- Carries hose fittings, a connector post and four switch leads on a twin air cylinder. 400 a year, cleanroom.
- Datum: near end plate's upper left corner; x right, y along, z up.
- End plates: y = 0 to 6 and 270.7 to 276.7 mm. Their corners are chamfered 6 mm, so the datum is where the near plate's top and left side would meet. Each has M4 threads mid-thickness, on top at x = 15.5 and on the left side at z = -15.5.
- Fittings stand on z = 1.5, with M3 screws at (10.5, 150), (10.5, 160), (33.5, 119), (49, 114) and (49, 124). Air tubes and cylinders pass below, up to z = -0.5.
- Hose pull: 10 N each, at x = 17, 40 and 55.5.
- Post: 16 × 6 mm, 15 mm high, on z = 1.5 from y = 62, against an upright face at x = 10; its lower edge there is chamfered 1.2 mm. M4 screw at y = 70, z = 12.8.
- Leads: 2.2 mm, along the left edge.
- Lock nuts at y = 20 and 243.7, near x = 5, z = 2, need a 6 mm spanner.

Everything hangs on the upper left edge, so this is one angle of 1.5 mm 304 sheet, laser cut and bent. A 31 mm leg runs down the left side, and tabs at both ends fold over the plates. Screws in two directions at each plate hold it square.

Between the lock nuts, a 7 mm lip, 190 mm long, stiffens the leg and carries the leads; a 4 mm hole below it takes a cable tie. Two arms reach on from the lip to the fittings, just above the cylinders. The long one, 18 mm wide, takes two hoses: 10 × (48.5 + 33) / (18 × 1.5² / 6) = 121 MPa. M3 threads cut in the sheet get three turns, so those screws must be tightened lightly.

A shelf bends up again into the lug for the post.

Notches 7.5 mm deep relieve the bends, and one opens the way to the far lock nut. Beside the near one the edge leans out 20 degrees for the spanner.

CAD program (build123d, mm):

```python
"""Bracket."""

from math import cos, radians, sin
from build123d import *

STROKE = 175
OVERSTROKE = 0.7  # the middle of the stroke's tolerance, 0 to +1.4
TRAVEL = STROKE + OVERSTROKE
PITCH = 31  # between the two cylinders
ROD_COVER_L = 32
HEAD_COVER_L = 19
SHIM_T = 0.2
SPIGOT_L = 10
PISTON_L = 13
RETAINER_T = 2
BUMPER_T = 1.5
STACK_L = 2 * BUMPER_T + RETAINER_T + PISTON_L
TUBE_L = 2 * SPIGOT_L + TRAVEL + STACK_L - SHIM_T
BODY_L = ROD_COVER_L + TUBE_L + SHIM_T + HEAD_COVER_L
PLATE_W = 62
PLATE_H = 31
PLATE_T = 6
AXIS_Z = PLATE_H / 2
LENGTH = BODY_L + 2 * PLATE_T
PLATES_Y = (PLATE_T / 2, LENGTH - PLATE_T / 2)
SHEET, BEND_R, LEG_H, OVERHANG = 1.5, 1.5, 31, 1
TAB_W, TAB_L, TAB_R, BRACKET_HOLE_D = 21, 10, 2, 4.8
BEND_DEPTH = 4.5  # the flanges' bends begin within this of the top edge
GUARD_Y, GUARD_L, GUARD_H, GUARD_FLARE = 14, 16, 6, 20  # the edge beside the near lock nut leans out, clear of a spanner
NOTCH_DEPTH, NOTCH_R = 7.5, 1  # bend reliefs, and the spanner's way to the far lock nut
LIP_Y, LIP_L, LIP_W = 38, 190, 7  # stiffens the leg between the lock nuts and carries the leads
SHELF_Y, SHELF_L, SHELF_W = 62, 24, 10
ARM_L, LONG_ARM_Y, LONG_ARM_W, SHORT_ARM_Y, SHORT_ARM_W = 18, 110, 57, 146, 19  # they carry the host's three air connections
TIE_Y = 92
TIE_DROP = 6
TIE_HOLE_D = 4
POST_L = 16
POST_H = 15
POST_SCREW_Z = 11.3
MOUNT_THREAD = 3
MOUNT_OFFSET = 6.5
THROTTLE_HOLES, OUTLET_HOLES = (-5, 5), (0,)  # along the fitting, from its middle
EXTEND_INLET, RETRACT_INLET, RELIEF_OUTLET = (-14, SHORT_ARM_Y + ARM_L / 2), (24.5, LONG_ARM_Y + ARM_L / 2), (9, LONG_ARM_Y + ARM_L / 2)
MOUNT_HOLES = [(x - MOUNT_OFFSET, y + along) for (x, y), holes in
               ((EXTEND_INLET, THROTTLE_HOLES), (RETRACT_INLET, THROTTLE_HOLES), (RELIEF_OUTLET, OUTLET_HOLES)) for along in holes]
TABS_Y = (-OVERHANG, LENGTH + OVERHANG - TAB_L)
FLANGES = (*((y, TAB_L, TAB_W) for y in TABS_Y), (LIP_Y, LIP_L, LIP_W))  # start, length, reach
ARMS = ((LONG_ARM_Y, ARM_L, LONG_ARM_W), (SHORT_ARM_Y, ARM_L, SHORT_ARM_W))  # they reach on from the lip
NOTCHES = ((TABS_Y[0] + TAB_L, GUARD_Y), (GUARD_Y + GUARD_L, LIP_Y), (LIP_Y + LIP_L, TABS_Y[1]))  # from, to


def bent_section(y, *corners):
    """A strip of the bracket seen along y, by the corners of its middle line."""
    with BuildSketch(Plane.XZ.offset(-y)) as section:
        with BuildLine():
            FilletPolyline(*corners, radius=BEND_R + SHEET / 2)
        trace(line_width=SHEET)
    return section.sketch


def flange_section(y, reach, lug=0):
    """Bent over the plates, and for the shelf bent up again."""
    ends = [(reach + SHEET / 2, SHEET / 2), (reach + SHEET / 2, SHEET + lug)] if lug else [(reach, SHEET / 2)]
    return bent_section(y, (-SHEET / 2, SHEET - BEND_DEPTH), (-SHEET / 2, SHEET / 2), *ends)


def guard_section():
    knee, flare = SHEET - GUARD_H, radians(GUARD_FLARE)
    return bent_section(GUARD_Y, (-SHEET / 2, SHEET - NOTCH_DEPTH), (-SHEET / 2, knee), (-SHEET / 2 - GUARD_H * sin(flare), knee + GUARD_H * cos(flare)))


def leg_outline():
    """The bracket's leg with its notches: x runs along the cylinders, y up."""
    with BuildSketch() as leg:
        with Locations((LENGTH / 2, SHEET)):
            Rectangle(LENGTH + 2 * OVERHANG, LEG_H, align=(Align.CENTER, Align.MAX))
        fillet(leg.vertices().group_by(Axis.Y)[0], TAB_R)
        for start, end in NOTCHES:
            with Locations(((start + end) / 2, SHEET)):
                RectangleRounded(end - start, 2 * NOTCH_DEPTH, NOTCH_R, mode=Mode.SUBTRACT)
    return leg.sketch


outline = leg_outline()
with BuildPart() as bracket:
    with BuildSketch(Plane.YZ):
        add(outline)
        for y, length, depth in (*((y, length, BEND_DEPTH) for y, length, _ in FLANGES), (GUARD_Y, GUARD_L, NOTCH_DEPTH - NOTCH_R)):
            with Locations((y, SHEET)):
                Rectangle(length, depth, align=(Align.MIN, Align.MAX), mode=Mode.SUBTRACT)
        with Locations(*[(y, -AXIS_Z) for y in PLATES_Y]):
            Circle(BRACKET_HOLE_D / 2, mode=Mode.SUBTRACT)
        with Locations((TIE_Y, -TIE_DROP)):
            Circle(TIE_HOLE_D / 2, mode=Mode.SUBTRACT)
    extrude(amount=-SHEET)
    extrude(guard_section(), GUARD_L, dir=(0, 1, 0))
    for y, length, reach in (*FLANGES, *ARMS):
        extrude(flange_section(y, reach), length, dir=(0, 1, 0))
    extrude(flange_section(SHELF_Y, SHELF_W, POST_H), SHELF_L, dir=(0, 1, 0))
    fillet(bracket.edges().filter_by(Axis.Z).filter_by_position(Axis.X, SHORT_ARM_W - 1, LONG_ARM_W + 1), TAB_R)
    with Locations(*[((PLATE_W - PITCH) / 2, y, SHEET) for y in PLATES_Y]):
        Hole(BRACKET_HOLE_D / 2, SHEET)
    with Locations(*[(PLATE_W / 2 + x, y, SHEET) for x, y in MOUNT_HOLES]):
        Hole(MOUNT_THREAD / 2, SHEET)
    with Locations(Location((SHELF_W + SHEET, SHELF_Y + POST_L / 2, SHEET + POST_SCREW_Z), (0, 90, 0))):
        Hole(BRACKET_HOLE_D / 2, SHEET)

result = bracket.part
```
